Rear coat panel for a fur ball with a charging port low on its back and a hanging ribbon on top. Annual need: 150,000. Datum in mm: x across, y backwards from the seam plane, z up from the floor.

- It covers a foam half ball 104 wide, top at z 89.5, back at y 46.5, seat at z 0.6, and is sewn to the front panel on y = 0.
- Port: an oval surround, 31 x 19, centred at z 36, clamps the cloth on a flat land at y 40. Through the cloth pass a socket 8.94 x 3.26 at x −4.9, a light 1.2 across at x −7, z 40.6, a key flange 7 across at x 6.5, and 2 mm screws at z 36 ± 6.4.
- Ribbon: 10 wide, round a bar 4 across at y 19.2, z 80.5, leaning back 24°. One leg of the loop is doubled, so at the cloth the loop is 5.65 deep.
- A care label, 14 x 24 x 0.3, lies underneath, from the seam backwards.
- A workshop must be able to free the cloth at the port.

The panel is fabric set over a form, so it fits the half ball without darts, and its openings are punched afterwards.

At the port the cloth isn't cut away in one large window. It stays on the land and has small holes: two overlapping ones of 6.6 for the socket, 3.2 for the light, 8 for the key's flange and 2.4 for each screw. The surround therefore laps the first three by 3 mm or more, and the screws pin the cloth as well. Undoing two screws frees it.

The ribbon's opening is a row of three punchings, up to 6.4 across, which join into a slot about 13 long. It lies square to the leaning ribbon. Between the punchings it is 5.3 across, so it draws the loop's soft legs 0.35 closer together.

The pile runs from the seam towards the port and ends 0.7 from the surround. Underneath it is pressed flat, with a shallow place for the label so that the ball doesn't rock on it. A 5 mm allowance turns in at the seam.

CAD program (CadQuery, mm):

```python
"""Back fur. The same functions build the front panel, which has two eyes where this one has the port."""

import math
import cadquery as cq

FRONT, REAR = -1, 1  # the halves part on y = 0
COAT = {"half": 52.5, "mid": 38, "up": (52, 2.1), "down": (41, 2.05), FRONT: (41, 2.4, 5), REAR: (47, 2.15, 8)}  # under the pile; the floor cuts a flat seat
CLOTH = 0.3
STRAND_W, STRAND_STAGGER, COURSES = 1.5, 0.26, 10  # COURSES: strands in line from the port to the seam
STRAND_SLOPE = 55  # the steepest flank that the cloth follows
TUFT_H, TUFT_SWAY, FRINGE_H, PRESSED_H = 2.2, 1, 1, 15  # PRESSED_H: below this height the pile lies ever flatter
SEAM = 5  # each panel's seam allowance, turned in between the paddings
COMB = {FRONT: (0.26, 0, 0.22), REAR: (0, -0.13, 0.19)}  # centre and radius of the first course, in right angles from the pole
TUCK = 0.7  # the pile ends this far from a surround, and doesn't hang over it
PUNCH_REACH = 6  # each way from the cloth
EYE_X, EYE_Z, EYE_Y = 17, 43, -35  # the front panel's eyes
EYES = [(-EYE_X, EYE_Z), (EYE_X, EYE_Z)]
SURROUND_D = 26
RIM_T = 1
EYE_HOLE = 24.8
CUFF_H = 3
EYE_LAND = EYE_Y + RIM_T  # the front panel's land at an eye
RIBBON_T = 0.5
LOOP_LEAN = 24
BAR_Y = 19.2
BAR_Z = 80.5
LOOP_HOLES, LOOP_HOLES_AT = [(-3.4, 0, 6.4), (0, 0, 6.2), (3.4, 0, 6.4)], 7.5  # a long opening is a row of punchings (x, y, diameter)
LABEL = (14, 24, 0.3)
SEAT_Z = CLOTH + LABEL[2]  # the flat underside of the padding
CLEAR_D = 2.4
PORT_Z = 36
PORT_LAND = 40
PORT_PLATE = (31, 19, 3.2)
PORT_SCREWS = [(0, -6.4), (0, 6.4)]
USB_X = -4.9
KEY_X = 6.5
KEY_FLANGE_D = 7
LIGHT_AT = (-7, 4.6)
PORT_CLOTH_HOLES = [(USB_X - 2.4, 0, 6.6), (USB_X + 2.4, 0, 6.6), (LIGHT_AT[0], -LIGHT_AT[1], 3.2), (KEY_X, 0, KEY_FLANGE_D + 1), *((*at, CLEAR_D) for at in PORT_SCREWS)]


def facing(side, y, x=0, z=0):
    """The plane across the ball at y that looks to the front or the rear."""
    return cq.Plane(origin=(x, y, z), xDir=(1, 0, 0), normal=(0, side, 0))


def reach(a, b, fullness, angle):
    """The radius of an oval with the half axes a and b; fullness 2 is an ellipse."""
    return (abs(math.cos(angle) / a) ** fullness + abs(math.sin(angle) / b) ** fullness) ** (-1 / fullness)


def girth(shape, inset, turn):
    high, fullness = shape["up" if math.sin(turn) > 0 else "down"]
    return reach(shape["half"] - inset, high - inset, fullness, turn)


def depth(shape, side, x, z):
    """The y of a ball's front or rear face."""
    deep, fullness, rise = shape[side]
    y = deep
    for _ in range(10):
        above = z - shape["mid"] - rise * (y / deep) ** 2
        y = deep * (1 - (math.hypot(x, above) / girth(shape, 0, math.atan2(above, x))) ** fullness) ** (1 / fullness)
    return side * y


LOOP_PLACE = cq.Location((0, BAR_Y, BAR_Z), (1, 0, 0), -LOOP_LEAN)
COAT_HOLES = {FRONT: [(facing(FRONT, EYE_LAND, *eye), [(0, 0, EYE_HOLE)]) for eye in EYES],
              REAR: [(facing(REAR, PORT_LAND, 0, PORT_Z), PORT_CLOTH_HOLES), (cq.Plane(LOOP_PLACE * cq.Location((0, RIBBON_T / 2, LOOP_HOLES_AT))), LOOP_HOLES)]}
LANDS = {FRONT: ((EYE_X, EYE_LAND, EYE_Z), SURROUND_D / 2, SURROUND_D / 2, 2, CUFF_H + 1), REAR: ((0, PORT_LAND, PORT_Z), PORT_PLATE[0] / 2, PORT_PLATE[1] / 2, 2.8, CUFF_H + 0.5)}
HEART = cq.Vector(0, 0, EYE_Z)


def root(side, u, v):
    """The point of the coat that lies u right angles across and v up from its pole."""
    turn, down = math.atan2(v, u), min(math.hypot(u, v), 1) * math.pi / 2
    deep, fullness, rise = COAT[side]
    r = reach(deep, girth(COAT, 0, turn), fullness, down)
    y, r = r * math.cos(down), r * math.sin(down)
    return cq.Vector(r * math.cos(turn), side * y, COAT["mid"] + rise * (y / deep) ** 2 + r * math.sin(turn))


def outward(p):
    return (p - HEART).normalized()


def scatter(*numbers):
    """0 to 1, without a pattern."""
    return math.acos(math.cos(sum(k * n for k, n in zip((129, 782, 377), numbers)))) / math.pi


def tuft(p):
    """How high the pile lies over a root: it clumps."""
    return TUFT_H * (1 + math.sin(p.x / 2.2 + 2 * math.sin(p.z / 6)) * math.sin(p.z / 2.5 + 2 * math.sin(p.y / 5))) / 2


def raised(p, height):
    """A point moved outward; the pile that the ball sits on is pressed flat, and the label is sunk in it."""
    top = p + outward(p) * (height * min(max(p.z / PRESSED_H, 0.2), 1))
    return cq.Vector(top.x, top.y, max(top.z, SEAT_Z if p.y > -1 and abs(p.x) < LABEL[0] / 2 + 2 * STRAND_W else CLOTH))


def course(side, hand, k):
    """An arc of (angle, point) round the eye or the port, from the middle line below to the middle line above."""
    across, up, first = COMB[side]
    s = k / COURSES
    u, v, r = across * (1 - s), up * (1 - s), first + (1 - first) * s
    span, radius = math.acos(max(-u / r, -1)), COAT["half"] * math.sin(r * math.pi / 2)
    count, row = round(2 * span * radius / STRAND_W), []
    for j in range(count + 1):
        free, angle = min(j / 6, (count - j) / 6, 1) * (k < COURSES), span * (2 * j / count - 1)
        turn = angle + free * TUFT_SWAY * math.sin(7 * angle + 1.3 * k + hand) / radius
        far = r + free * STRAND_STAGGER * (math.sin(j / 2 + 4 * k) + scatter(j * j, k, hand) / 2) * (1 - first) / COURSES
        p = root(side, hand * (u + far * math.cos(turn)), v + far * math.sin(turn))
        row.append((angle, raised(p, tuft(p))))
    return row


def tuck(side, hand):
    """Three rows round a surround: the edge of the land under it, the top of the cuff, and the rim of the pile."""
    (x0, y0, z0), half, high, fullness, proud = LANDS[side]
    land, cuff, rim = [], [], []
    for angle, _ in course(side, hand, 0):
        (x, z), (x1, z1) = ((hand * (x0 + r * math.cos(angle)), z0 + r * math.sin(angle)) for r in (reach(half, high, fullness, angle) + gap for gap in (CLOTH, TUCK)))
        fringe = tuft(cq.Vector(x1, y0, z1)) / 3 + FRINGE_H * scatter(x1, 0, z1) ** 2
        land.append((angle, cq.Vector(x, y0, z)))
        cuff.append((angle, cq.Vector(x, y0 + side * CUFF_H, z)))
        rim.append((angle, cq.Vector(x1, side * (max(side * depth(COAT, side, x1, z1), side * y0 + proud) + fringe), z1)))
    return land, cuff, rim


def parting(inner, outer, end):
    """The points on the face's middle line, where the strands of an inner course run out before they reach the outer one."""
    (a0, p0), (a1, p1) = inner[end], outer[end]
    count = round(abs(p1.z - p0.z) / (1.5 * STRAND_W))
    places = [(a0 + (a1 - a0) * n / count, p0.z + (p1.z - p0.z) * n / count) for n in range(abs(p0.x) < 0.01, count)]
    return [(angle, cq.Vector(0, depth(COAT, FRONT, 0, z) - tuft(cq.Vector(0, 0, z)), z)) for angle, z in places]


def strip(inner, outer):
    """The facets between two rows."""
    facets, i, j = [], 0, 0
    while i < len(inner) - 1 or j < len(outer) - 1:
        if j < len(outer) - 1 and (i == len(inner) - 1 or inner[i][0] + inner[i + 1][0] > outer[j][0] + outer[j + 1][0]):
            facets.append((inner[i][1], outer[j][1], outer[j + 1][1]))
            j += 1
        else:
            facets.append((inner[i][1], outer[j][1], inner[i + 1][1]))
            i += 1
    return facets


def normal(facet):
    return (facet[1] - facet[0]).cross(facet[2] - facet[0]).normalized()


def spot(p):
    """The key of a point, the same for all facets that meet there."""
    return tuple(round(c, 6) for c in p.toTuple())


def pelt(side):
    """The facets of a panel's inner face, and its seam. The nap runs from the eyes over the seam to the port."""
    facets, seam, lands, room = [], [], [], {}
    for hand in (1, -1):
        rows = [*tuck(side, hand), *(course(side, hand, k) for k in range(1, COURSES + 1))]
        for k, (inner, outer) in enumerate(zip(rows, rows[1:])):
            if side == FRONT and k in (2, 3, 4):
                outer = [*parting(inner, outer, 0), *outer, *parting(inner, outer, -1)[::-1]]
            facets += [facet[::-side * hand] for facet in strip(inner, outer)]
        seam += [p for _, p in rows[-1]][::hand][:-1]
        lands.append([p for _, p in rows[0]][::-side * hand][:-1])
        room.update({spot(p): 0 for _, p in rows[0] + rows[1] + rows[2]})
    for p, q, r in (facet[n:] + facet[:n] for facet in facets for n in range(3)):
        room[spot(p)] = min(room.get(spot(p), STRAND_W), (p - q).cross((r - q).normalized()).Length)
    room.update({spot(p): STRAND_W / 2 for p in seam})
    # Single strands stand out of their tuft, as far as the room beside them lets them
    top = {spot(p): raised(p, room[spot(p)] * math.tan(math.radians(STRAND_SLOPE)) * scatter(*p.toTuple()) ** 2) for facet in facets for p in facet}
    facets += lands if side == FRONT else [lands[0] + lands[1]]
    return [[top[spot(p)] for p in facet] for facet in facets], [top[spot(p)] for p in seam]


def pelt_faces(side, thickness):
    """The faces and the seam of a panel, at that distance from its inner face."""
    facets, seam = pelt(side)
    normals = {}
    for facet in facets:
        for p in facet:
            normals[spot(p)] = normals.get(spot(p), cq.Vector(0, 0, 0)) + normal(facet)

    def lifted(p):
        n = normals[spot(p)].normalized()
        if abs(p.y) < 0.001:  # the allowance turns in here
            return p + cq.Vector(n.x * thickness, side * (CLOTH - thickness), n.z * thickness)
        return p + cq.Vector(n.x, side if p.y == LANDS[side][0][1] else n.y, n.z) * thickness
    faces = [cq.Face.makeFromWires(cq.Wire.makePolygon([lifted(p) for p in facet], close=True)) for facet in facets]
    return faces, cq.Wire.makePolygon([lifted(p) for p in seam], close=True)


def raw_edge(y):
    """Where a seam allowance ends, inside the coat."""
    turns = [math.radians(a) for a in range(0, 360, 6)]
    return [cq.Vector(girth(COAT, SEAM, t) * math.cos(t), y, max(COAT["mid"] + girth(COAT, SEAM, t) * math.sin(t), SEAT_Z + SEAM)) for t in turns]


side = REAR

(outside, fold), (inside, seam) = pelt_faces(side, CLOTH), pelt_faces(side, 0)
outer_edge, inner_edge = raw_edge(0), raw_edge(side * CLOTH)
allowance = [
    cq.Face.makeFromWires(fold, [cq.Wire.makePolygon(outer_edge, close=True)]),
    cq.Face.makeFromWires(seam, [cq.Wire.makePolygon(inner_edge, close=True)]),
]
for n in range(len(outer_edge)):
    corners = [outer_edge[n - 1], outer_edge[n], inner_edge[n], inner_edge[n - 1]]
    allowance.append(cq.Face.makeFromWires(cq.Wire.makePolygon(corners, close=True)))

fur = cq.Workplane(obj=cq.Solid.makeSolid(cq.Shell.makeShell([*outside, *inside, *allowance])))
for plane, holes in COAT_HOLES[side]:
    punches = cq.Workplane(plane).workplane(offset=-PUNCH_REACH)
    for x, y, d in holes:
        punches = punches.moveTo(x, y).circle(d / 2).extrude(2 * PUNCH_REACH)
    fur = fur.cut(punches, clean=False)

result = fur
```
